A brace's foot plate must stay on the patient's shoe as the leg swings. Over the toes this takes two halves that close with hook and loop tape. This part is the lower half, fixed on one side of the plate.

- The plate's upright flanges are 132 mm apart, outside to outside.
- One M4 screw with a 9 mm washer holds the part on the flange's outer face, 20 mm above the plate's floor.
- Shoe under the strap: up to 60 mm high.
- The upper half comes from the other flange and laps over this one. The tape is 38 mm wide.
- The ankle's springs press the toes away with up to 6 N m, and the strap sits 120 mm ahead of the ankle.
- Must stand open by itself while the shoe goes in.
- 200 a year.

The pull is small: 6 / 0.12 = 50 N over the foot, so 25 N on each half. Easy handling matters more than strength.

I use 3 mm fabric, laser-cut and shaped over a form, so that the half keeps its curve and stands clear of the shoe. It is 38 mm wide, to match the tape.

From the flange it rises straight, then turns inward on a 34 mm radius and runs level across the foot for 67 mm. The strip is about 146 mm long in all. The level run's underside lies 46.5 mm above the screw. As the strap leans 12° forward, that leaves about 65 mm over the plate's floor, and 61 mm at the strap's front edge, for a 60 mm shoe. The level run and the upper part of the bend are free for the tape, so the upper half can be pulled down to a lower shoe.

One 4.5 mm hole, 12 mm from the lower end, takes the screw. The washer spreads its grip on the cloth.

The model, in CadQuery:

```python
"""Toe strap, lower half. The origin is midway between the flanges, level with the screw; z runs up along the strap's rise."""

import cadquery as cq

CLEAR = {3: 3.4, 4: 4.5, 5: 5.5, 6: 6.6, 8: 9, 10: 11}  # ISO 273 medium
STRAP_T = 3
FOOT_W = 132
FOOT_STRAP_W = 38
TOE_STRAP_H = 48
TOE_STRAP_R = 34

height = TOE_STRAP_H
radius = TOE_STRAP_R

x = (FOOT_W + STRAP_T) / 2
t = STRAP_T / 2

strap = (
    cq.Workplane("XZ")
    .moveTo(-x - t, -12)
    .lineTo(-x - t, height - radius)
    .tangentArcPoint((-x + radius, height + t), relative=False)
    .lineTo(x - radius, height + t)
    .lineTo(x - radius, height - t)
    .lineTo(-x + radius, height - t)
    .tangentArcPoint((-x + t, height - radius), relative=False)
    .lineTo(-x + t, -12)
    .close()
    .extrude(FOOT_STRAP_W / 2, both=True)
)
screw_hole = cq.Workplane("YZ").circle(CLEAR[4] / 2).extrude(-FOOT_W)

result = strap.cut(screw_hole)
```
